Inside the back of a servo motor, three sleeved leads, each 3.2 mm thick, lie in a loop round the shaft. They must never touch the shaft or get caught when the rear shield closes. Design the guard that prevents both.

Zero is the rear face of the winding board, positive rearwards. The board is 1.6 mm thick with a 78 mm bore. Three 2.9 mm tapping screws enter on a 112 mm circle at 30°, 150° and 270°. A header, 9.1 mm radially by 19.1 mm, stands at radius 44.5 and 300°. Solder pins stand up 1.4 mm on a 111.4 mm circle, 7.7° each side of every 30°.

The shield's bearing boss, 56 mm across, starts at 20.4. The shield's joint is at 11.4, and its inner wall is 115 mm across. A 47 mm bearing passes through the middle at assembly. The winding next to it reaches about 135 °C. Yearly need: 12,000.

The leads need a ring-shaped trough, open to the rear: an inner tube against the shaft and an outer rim against the joint. It is moulded in PPS-GF40, which stands 135 °C and insulates.

The tube has a 58.4 mm bore and is 23.4 mm high. It reaches 3 mm over the bearing boss with a little over 1 mm of gap, so no lead can slip through to the shaft. The 47 mm bearing passes it easily. The rim is 102 mm inside and 14.4 mm high, 3 mm past the joint, and stays inside the ring of solder pins.

A short spigot, 77.6 mm across, drops into the board's bore and centres the guard. A window with 0.2 mm of play round the header clocks it. Three lugs, 7 mm wide, fit between the pins and go under the screws. Walls are about 1.6 mm, with 0.6° of draft.

The model, in build123d:

```python
"""Lead guard. A trough on the board: its tube shuts the leads off from the shaft, and its rim keeps them out of the rear shield's joint."""

import math
from build123d import *

DRAFT = 1
LEAD_IN = 0.5
STACK_FRONT, STACK_L = 50, 100
STACK_REAR = STACK_FRONT + STACK_L
INSULATOR_H = 16
BOARD_BORE = 78
BOARD_T = 1.6
BOARD_SCREW_CIRCLE = 112
BOARD_HOLE = 3.2
BOARD_Z = STACK_REAR + INSULATOR_H
BOARD_TOP = BOARD_Z + BOARD_T
HEADER_R = 44.5
HEADER_ANGLE = 300
WINDING_PLUG_SIZE = (7, 17, 11)
HEADER_WALL = 1
HEADER_PLAY = 0.05
GUARD_BORE, GUARD_RIM, GUARD_WALL, GUARD_TUBE_END, GUARD_RIM_END, GUARD_PLAY = 58.4, 102, 1.6, 191, 182, 0.2


def lean(height, angle=DRAFT):
    """What a wall loses to its draft over a height."""
    return height * math.tan(math.radians(angle))


def polar(r, angle):
    return r * math.cos(math.radians(angle)), r * math.sin(math.radians(angle))


BOARD_SCREWS = [polar(BOARD_SCREW_CIRCLE / 2, a) for a in (30, 150, 270)]


def half_section(points, rounds=None):
    """A section of (radius, z) corners to revolve about Z; rounds: {corner's number: radius}."""
    with BuildSketch(Plane.XZ) as sketch:
        Polygon(*points, align=None)
        for corner, radius in (rounds or {}).items():
            fillet(sketch.vertices().sort_by_distance((*points[corner], 0))[0], radius)
    return sketch.sketch


HEADER_SIZE = [size + 2 * (HEADER_PLAY + HEADER_WALL) for size in WINDING_PLUG_SIZE[:2]]
GUARD_LUG = 7

tube, rim, spigot_r, root = GUARD_BORE / 2, GUARD_RIM / 2, BOARD_BORE / 2 - GUARD_PLAY, GUARD_WALL + 0.1
tube_h, rim_h = GUARD_TUBE_END - BOARD_TOP, GUARD_RIM_END - BOARD_TOP
tube_lean, rim_lean = lean(tube_h, 0.6), lean(rim_h, 0.6)
with BuildPart() as guard:
    revolve(half_section([(tube - tube_lean, 0), (spigot_r - 1.2, 0), (spigot_r - 1.1, -BOARD_T), (spigot_r - 0.3, -BOARD_T), (spigot_r, 0.3 - BOARD_T),
                          (spigot_r, 0), (rim + root, 0), (rim + root - rim_lean, rim_h), (rim + rim_lean, rim_h), (rim, GUARD_WALL),
                          (tube + root, GUARD_WALL), (tube + root - tube_lean, tube_h), (tube + LEAD_IN, tube_h), (tube, tube_h - LEAD_IN)],
                         {7: 0.5, 8: 0.5, 9: 0.5, 10: 0.8, 11: 0.5}), Axis.Z)
    with BuildSketch():
        with PolarLocations(BOARD_SCREW_CIRCLE / 2 - 1.5, len(BOARD_SCREWS), start_angle=30):
            RectangleRounded(GUARD_LUG + 1.5, GUARD_LUG, 2)
    extrude(amount=GUARD_WALL)
    with Locations(*BOARD_SCREWS):
        Hole(BOARD_HOLE / 2)
    # the window round the header clocks it
    with BuildSketch(Plane.XY.offset(-BOARD_T)):
        with PolarLocations(HEADER_R, 1, start_angle=HEADER_ANGLE):
            RectangleRounded(*[size + 2 * GUARD_PLAY for size in HEADER_SIZE], 0.5)
    extrude(amount=BOARD_T + GUARD_WALL + 1, mode=Mode.SUBTRACT)

result = guard.part
```
